A film-tension lever of 0.8 mm stainless sheet needs a bearing on a fixed steel axle 2.96 mm in diameter, and a plastic film roller must spin on the outside of that bearing. Measured outward from the lever's inner face, the lever has a 4.0 mm hole, countersunk at 45° to 4.6 mm at that face, where nothing may stand proud. The roller has a 4.8 mm bore and lies between 0.95 and 7.55 mm; a retaining clip on the axle begins at 7.75 mm. The lever rocks through 13° under at most 12 N, indoors. The product holds two, so 40,000 are made a year.

One turned piece can be both bearing and roller journal. Phosphor bronze runs well on a steel axle and is ductile enough to be flared, so it also fastens itself.

The bore is 3.0 mm, 0.04 mm over the axle. The body is 4.6 mm across, which gives the roller 0.2 mm of clearance and leaves a wall of 0.8 mm. A 4 mm spigot enters the lever up to a shoulder, and its end is flared into the countersink, flush with the inner face. A separate nut or clip would not fit there.

The bush ends 7.6 mm from that face: past the roller, so that the roller is carried over its full width, and 0.15 mm short of the clip. Over that length 12 N presses with only 12/(3 x 7.6) = 0.5 MPa. Bore and shoulder are turned in one set-up, so the lever stands square to the axle.

CAD program (OpenSCAD, mm):

```openscad
// Lever bush. Its spigot is flared into the tension lever's countersink; the guide roller turns on it.
// Drawn as set, with z = 0 at the lever's inner face. It is turned with a straight spigot, 4 mm across and 0.9 mm long, which fills the countersink when flared.

$fn = 96;

LEVER_Y = 1.1;
LEVER_T = 0.8;
BUSH_D = 4.6;
BUSH_BORE = 3;
BUSH_SPIGOT = 4;
BUSH_END = 8.7;

r = BUSH_D / 2;
spigot = BUSH_SPIGOT / 2;
bore = BUSH_BORE / 2;
end = BUSH_END - LEVER_Y;

// Half a section (radius, z), to revolve about Z.
rotate_extrude()
    polygon([
        [bore, 0],
        [r, 0],
        [spigot, r - spigot],
        [spigot, LEVER_T],
        [r, LEVER_T],
        [r, end],
        [bore, end]
    ]);
```
